This part carries a crawler's track sprocket on its shaft and must pass on 125 N m in both directions. Taking the sprocket's middle plane as zero and inboard as negative, the 24.98 mm shaft has an 8 × 7 × 28 key from −25 to +3 mm and ends at +12 mm, where a 34 mm washer and an M10 screw clamp everything against a bearing's inner ring, 35 mm in bore and 43.8 mm outside, at −28 mm. The sprocket has a 40.2 mm bore, a mounting face at −5 mm in a recess 89.6 mm across, and six M10 bolts on a 66 mm circle; the bearing housing ends at −21 mm. Side pull reaches 2.0 kN, mud is normal, and 600 are wanted yearly.

The key sets the material. At 125 N m it pushes with 10 kN on about 3 × 20 mm of keyway, some 165 MPa, and the drive reverses, so I take C45 and not mild steel.

The body is 40 mm across. It centres the sprocket, and its inner end bears on the bearing's inner ring without touching the outer. It runs from −28 to +13 mm, 1 mm past the shaft's end, so that the washer clamps the hub and not the shaft.

An 88 mm flange, 8 mm thick, fits the sprocket's recess and leaves 5.5 mm of steel outside the bolt holes. Each bolt has to pass on only 125 / 0.033 / 6 = 0.63 kN. The flange's back is at −13 mm, so the 6.4 mm bolt heads clear the bearing housing by 1.6 mm.

Bore, spigot and flange face are turned in one chucking, so the sprocket runs true. The holes are then drilled and the keyway broached right through.

The part in CadQuery (millimetres):

```python
"""Sprocket hub."""

import cadquery as cq

DRIVE_BEARING = (35, 62, 14)
BLOCK_IN = -74
PILOT_H = 7
BLOCK_LIP = 2
SHAFT_D = 25
COLLAR_L = 23
SHAFT_IN = BLOCK_IN - PILOT_H + BLOCK_LIP
COLLAR_IN = SHAFT_IN + DRIVE_BEARING[2]
HUB_IN = COLLAR_IN + COLLAR_L + DRIVE_BEARING[2]
KEY_W = 8
KEY_RISE = 3.3
HUB_D, HUB_OUT, FLANGE_D, FLANGE_T, HUB_BOLTS, HUB_PCD = 40, 13, 88, 8, 6, 66
WEB_IN = -5
CLEAR = {8: 9, 10: 11}
LEAD = 0.5

FLANGE_IN = WEB_IN - FLANGE_T


def make_sprocket_hub():
    """z runs outboard from the sprocket's middle plane. Bore 25 H7 with a DIN 6885 keyway; the spigot centres the sprocket."""
    bore, r, flange, seat = SHAFT_D / 2, HUB_D / 2, FLANGE_D / 2, WEB_IN
    hub = (
        cq.Workplane("XZ")
        .polyline([(bore + LEAD, HUB_IN), (r - LEAD, HUB_IN), (r, HUB_IN + LEAD), (r, FLANGE_IN), (flange - LEAD, FLANGE_IN), (flange, FLANGE_IN + LEAD), (flange, seat - LEAD),
                   (flange - LEAD, seat), (r, seat), (r, HUB_OUT - 1), (r - 1, HUB_OUT), (bore + LEAD, HUB_OUT), (bore, HUB_OUT - LEAD), (bore, HUB_IN + LEAD)])
        .close()
        .revolve(360, (0, 0, 0), (0, 1, 0))
    )
    bolt_holes = (
        cq.Workplane("XY", origin=(0, 0, FLANGE_IN))
        .polarArray(HUB_PCD / 2, 0, 360, HUB_BOLTS)
        .circle(CLEAR[10] / 2)
        .extrude(FLANGE_T)
    )
    keyway = cq.Workplane("XY").box(bore + KEY_RISE, KEY_W, -2 * HUB_IN, centered=(False, True, True))
    return hub.cut(bolt_holes).cut(keyway)


result = make_sprocket_hub()
```
